Outer side plate of a robot's track; ten a year. Datum: midway between the pulley axes, 55 mm above the floor; positions are (rearward, up) in mm.

It locates:
- bearing housings, spigot 53, at (±177.8, 0), each with M4 screws at (±10, ±34.5) from its centre; flanges 80 across; the rear one slides ±3
- a flanged 24 mm bearing at (−103.55, 0), its cap on M4 at ±22 up
- cross members at −64.55 and 55: a 5 mm dowel at axis height, M5 at ±19 up
- a belt tensioner at 117, M4 at ±14 up, with an 11 mm lug; its M5 jack bolt lies within this plate and pushes the rear spigot
- a rail, M4 at −85, 0 and 85, 37.5 down
- a handle carrier, M5 at ±82, 21 and 36 up, pulling 325 N.

The motor behind needs air. Spanners must reach the jack bolt. Expect grit and spray.

The jack bolt sets the thickness: an M5 bolt lying inside the plate needs more than 5 mm, so I use 6 mm 6061. That also gives the carrier's M5 screws 6 mm of thread.

Laser cutting makes the outline and openings. The two bearing seats are then bored and the dowel holes reamed, because they align the track. Their mouths are chamfered 0.6 mm from both faces.

The outline is 443.6 x 88 mm with 36 mm corners. It reaches 44 mm from each axis, 4 mm past the housing flanges, and stays 11 mm off the floor.

At the rear, the spigot and its screws get slots with 6 mm of travel. An 11.4 mm slot leads the jack bolt to the spigot, and a 24 mm high window opens it to spanners. Four upright slots, 14 x 46 mm, let air to the motor and leave 7 mm ribs. Black anodising protects the surface.

CAD program (build123d, mm):

```python
"""Outer frame plate. x runs rearward and y up from the floor, so the brief's datum is at (0, AXIS_Z)."""

import math
from build123d import *

PITCH = 12.7
SMALL_TEETH = 24
TIP_TEETH = 36
MAIN_BELT_TEETH = 80
SMALL_R, TIP_R = (teeth * PITCH / math.tau for teeth in (SMALL_TEETH, TIP_TEETH))
CLEAT_TOP = 6.5
AXIS_Z = SMALL_R + CLEAT_TOP
AXIS_Y = (MAIN_BELT_TEETH - SMALL_TEETH) * PITCH / 4
TAKE_UP = 3  # tensioning travel each way
FRAME_T = 6
FRAME_R = 44
SPIGOT_D = 53
HOUSING_SCREWS = [(u, v) for u in (-10, 10) for v in (-34.5, 34.5)]
CROSS_BEARING = (12, 24, 6)
SEAT_GRIP = 0.01
LEAD_IN = 0.6  # at the mouth of each milled seat
BRACKET_T = 20
BRACKET_SCREW = 19
BRIDGE_T = 10
BRIDGE_Y = 55
DOWEL_D = 5
BLOCK_Y = 117
BLOCK_W = 10
BLOCK_SCREW = 14
BLOCK_LUG = 11
RAIL_Z = 17.5
RAIL_SCREWS = (-85, 0, 85)
SPUR_MODULE = 1.5
PINION_TEETH = 28
TRANSFER_TEETH = 19
WHEEL_TEETH = 33
TRANSFER_CENTRES = SPUR_MODULE * (TRANSFER_TEETH + WHEEL_TEETH) / 2
GEAR_CENTRES = TRANSFER_CENTRES + SPUR_MODULE * (PINION_TEETH + TRANSFER_TEETH) / 2
CROSS_Y, CROSS_SEAT = GEAR_CENTRES - AXIS_Y, CROSS_BEARING[1] - SEAT_GRIP
MITRE_MOUNT = 37
MITRE_HUB = 13
MOTOR_Y = CROSS_Y + MITRE_MOUNT - MITRE_HUB + BRACKET_T
BULKHEAD_YS = (MOTOR_Y - BRIDGE_T / 2, BRIDGE_Y)
CAP_SCREW = 22
CARRIER_Y = 82
CARRIER_SCREWS = (76, 91)
Z = Vector(0, 0, 1)
ON = (Align.CENTER, Align.CENTER, Align.MIN)
SIDES = (1, -1)


def facing(point, way, across=None):
    """The place at a point whose z runs along way, and whose x along across."""
    return Plane(origin=point, x_dir=across, z_dir=way).location


def punch(diameter, points):
    with Locations(*points):
        Circle(diameter / 2, mode=Mode.SUBTRACT)


def slots(travel, width, points, turn=0):
    with Locations(*points):
        SlotCenterToCenter(travel, width, rotation=turn, mode=Mode.SUBTRACT)


def window(x0, y0, x1, y1, radius):
    with Locations(((x0 + x1) / 2, (y0 + y1) / 2)):
        RectangleRounded(abs(x1 - x0), abs(y1 - y0), radius, mode=Mode.SUBTRACT)


def lead_in(diameter, way, points):
    """Chamfers the mouths of holes that run in along way."""
    with Locations(*[facing(point, way) for point in points]):
        Cone(diameter / 2 + LEAD_IN, diameter / 2 - LEAD_IN, 2 * LEAD_IN, align=ON, mode=Mode.SUBTRACT)


def lead_in_both_faces(seats, low, high):
    for diameter, points in seats.items():
        for z, way in ((low, Z), (high, -Z)):
            lead_in(diameter, way, [Vector(point) + Z * z for point in points])


TRACK_DOWELS = [(y, AXIS_Z) for y in BULKHEAD_YS]
FRAME_SEATS = {SPIGOT_D: [(-AXIS_Y, AXIS_Z)], CROSS_SEAT: [(CROSS_Y, AXIS_Z)]}
OUTER_REAMED = {DOWEL_D: TRACK_DOWELS}


def frame_plate_holes(reamed):
    """All holes but those for the bearing cap, the carrier and the motor's air."""
    for diameter, points in (FRAME_SEATS | reamed).items():
        punch(diameter, points)
    punch(4.5, [(u - AXIS_Y, AXIS_Z + v) for u, v in HOUSING_SCREWS])
    slots(2 * TAKE_UP, SPIGOT_D + 0.3, [(AXIS_Y, AXIS_Z)])
    slots(2 * TAKE_UP, 4.5, [(u + AXIS_Y, AXIS_Z + v) for u, v in HOUSING_SCREWS])
    punch(5.5, [(y, AXIS_Z + s * BRACKET_SCREW) for y in BULKHEAD_YS for s in SIDES])
    punch(4.5, [(BLOCK_Y, AXIS_Z + s * BLOCK_SCREW) for s in SIDES])
    punch(4, [(y, RAIL_Z) for y in RAIL_SCREWS])
    window(BLOCK_Y - 32, AXIS_Z - 12, BLOCK_Y - BLOCK_W / 2, AXIS_Z + 12, 4)  # for the spanners at the jack bolt and its lock nut
    slots(AXIS_Y - BLOCK_Y, BLOCK_LUG + 0.4, [((AXIS_Y + BLOCK_Y) / 2 - BLOCK_W, AXIS_Z)])  # the bolt lies in the plate, and bears on the housing's spigot


with BuildPart() as plate:
    with BuildSketch():
        with Locations((0, AXIS_Z)):
            RectangleRounded(2 * (AXIS_Y + FRAME_R), 2 * FRAME_R, 36)
        frame_plate_holes(OUTER_REAMED)
        punch(4, [(CROSS_Y, AXIS_Z + s * CAP_SCREW) for s in SIDES])
        punch(5, [(s * CARRIER_Y, z) for s in SIDES for z in CARRIER_SCREWS])
        slots(32, 14, [(y, AXIS_Z) for y in (-40, -19, 2, 23)], 90)  # air for the motor
    extrude(amount=FRAME_T)
    lead_in_both_faces(FRAME_SEATS | OUTER_REAMED, 0, FRAME_T)

result = plate.part
```
